Between a compression spring and the M6 set screw that adjusts it, this piece must keep both on one axis and pass on up to 28.7 N/mm × 9.9 mm = 284 N. The spring is 9 mm outside, of 1.8 mm wire, and fitted 6.5 mm shorter than free; the clamp that it loads at its far end presses it in by up to 2.4 mm more at work; 3.1 mm behind its end stands the fixed plate through which the screw comes, and the screw may later be turned in by 1 mm. A knife carrier swings past 6.2 mm from the axis, wet sap and grit reach the spring, and 300 machines a year take one each.

The spring's bore is 5.4 mm, so without something between, the M6 screw would bear only on the inner edge of the end coil. A 9 mm disc matches the spring's outside, so it supports the whole coil and stays 1.7 mm clear of the knife carrier.

On one side a 5 mm spigot, 4 mm long, enters the spring's 5.4 mm bore and centres it. On the other a recess, 6.35 mm across and 1 mm deep, takes the tip of the M6 screw, so the seat can't slide off sideways while the screw is turned.

The disc is 2.5 mm thick in all, which leaves 0.6 mm to the plate at the softest setting. Under the recess 1.5 mm remains, and the load shears it with only 284 / (π × 5 × 1.5) = 12 MPa round the spigot.

So strength doesn't decide the material. Free-cutting steel turns quickly from bar, and zinc plating keeps rust off.

CAD program (CadQuery, mm):

```python
"""Spring seat."""

import cadquery as cq

T6 = 6.35
KEEPER_SPRING, SPRING_SEAT_T, SPRING_SEAT_RIM = (9, 1.8, 29), 1.5, 1  # the spring's outside, wire and fitted length, at which it presses with 186 N
SEAT_SPIGOT_D = 5

z0, top, lead = -4, SPRING_SEAT_T + SPRING_SEAT_RIM, 0.3
spigot_r, seat_r = SEAT_SPIGOT_D / 2, KEEPER_SPRING[0] / 2

# a spigot for the spring, a recess for the set screw
piece = (
    cq.Workplane("XZ")
    .polyline([
        (0, z0),
        (spigot_r - lead, z0),
        (spigot_r, z0 + lead),
        (spigot_r, 0),
        (seat_r, 0),
        (seat_r, top - lead),
        (seat_r - lead, top),
        (0, top),
    ])
    .close()
    .revolve(360, (0, 0, 0), (0, 1, 0))
    .faces(">Z")
    .workplane(origin=(0, 0, top))
    .hole(T6, SPRING_SEAT_RIM)
)

result = piece
```
